The operator turns a hot steel closure by a cross handle. One part joins the two and keeps the heat from the hand. Datum: the closure's top shoulder, on its axis.

1. Below: a steel spigot, 23 mm in diameter and 19 mm high, with a 2 mm root radius, at about 170 °C. A 4 mm pin, 30 mm long, crosses it at height 14.
2. Above: an aluminium cap with a 32 mm socket from height 31.5 to its floor at 53.5. Below the socket the cap is hollow, 70 mm wide.
3. An 8 mm handle bar crosses cap and part at height 44.5, square to the pin.
4. Load: 6.4 N m of hand torque, and the closure's 1.7 kg when lifted.
5. Heat into the cap: under 4 W with the cap at 45 °C.
6. Quantity: 300 a year.

The part must insulate and still carry torque through a pin. Phenolic laminate does so when cold, but its usual paper and cotton grades bear only about 120 °C for long, some 50 °C less than the spigot has. So the part is of silicone-glass laminate (NEMA G-7), which bears about 220 °C. It is turned from rod and cross-drilled, with carbide tools and dust extraction because of the glass.

The outside is 31.9 mm, a sliding fit in the cap's socket, and the length of 53.5 mm fills the space up to the socket's floor. The lower bore is 23.1 mm and 20 mm deep, so the part rests on the shoulder and not on the spigot's end. A 2 mm chamfer clears the root radius.

Between spigot and socket lie 11.5 mm of solid laminate. With about 0.3 W/m K and 125 K across it, 0.3 × 0.0008 × 125 / 0.0115 gives about 2.6 W.

The pin bears on about 3.4 mm of wall at each side. 6.4 N m makes some 240 N there, or about 17 MPa. That is low for the silicone-glass when cold; its strength near 170 °C has to be checked. The bar's hole is 8.2 mm, at right angles to the pin's.

The model, in CadQuery:

```python
"""Closure stem, of silicone-glass laminate (NEMA G-7): the spigot is too hot for phenolic."""

import cadquery as cq

FOOT_H = 7
BASE_T = 3
FLOOR = FOOT_H + BASE_T
CYLINDER_H = 218
STAY_Z = FLOOR + CYLINDER_H
STAY_T = 2
ADAPTER_Z = STAY_Z + STAY_T
ADAPTER_SEAT = 18
MOULD_Z = ADAPTER_Z + ADAPTER_SEAT
MOULD_H = 149
MOULD_TOP = MOULD_Z + MOULD_H
BAYONET_H = 12
BAYONET_Z = MOULD_H - BAYONET_H
BAYONET_BLEND = 2
BAYONET_LIFT = 1.5
CAP_Z = 413
CAP_H = 55
CAP_ROOF = 5
BAR_Z = 454
STEM_D = 32
CLAW_H = 11.5
PLUG_ROOF_T = 12.5
PLUG_SPIGOT = (23, 19)
PLUG_Z = MOULD_Z + BAYONET_Z - BAYONET_LIFT - CLAW_H
PLUG_ROOF = MOULD_TOP - PLUG_Z
PLUG_TOP = PLUG_ROOF + PLUG_ROOF_T
STEM_Z = PLUG_Z + PLUG_TOP
STEM_H = CAP_Z + CAP_H - CAP_ROOF - STEM_Z
STEM_PIN_D = 4
STEM_PIN_Z = 14
BAR_HOLE = 8.2
STEM_SOCKET = (PLUG_SPIGOT[0] + 0.1, PLUG_SPIGOT[1] + 1)

stem = (
    cq.Workplane("XY")
    .circle(STEM_D / 2 - 0.05)
    .extrude(STEM_H)
    .faces(">Z")
    .edges()
    .chamfer(1)
)
socket = cq.Workplane("XY").circle(STEM_SOCKET[0] / 2).extrude(STEM_SOCKET[1])
stem = (
    stem.cut(socket)
    .faces("<Z")
    .edges(cq.selectors.RadiusNthSelector(0))
    .chamfer(BAYONET_BLEND)
)

pin_hole = (
    cq.Workplane("XZ", origin=(0, 0, STEM_PIN_Z))
    .circle(STEM_PIN_D / 2)
    .extrude(STEM_D / 2 + 1, both=True)
)
bar_hole = (
    cq.Workplane("YZ", origin=(0, 0, BAR_Z - STEM_Z))
    .circle(BAR_HOLE / 2)
    .extrude(STEM_D / 2 + 1, both=True)
)

result = stem.cut(pin_hole).cut(bar_hole)
```
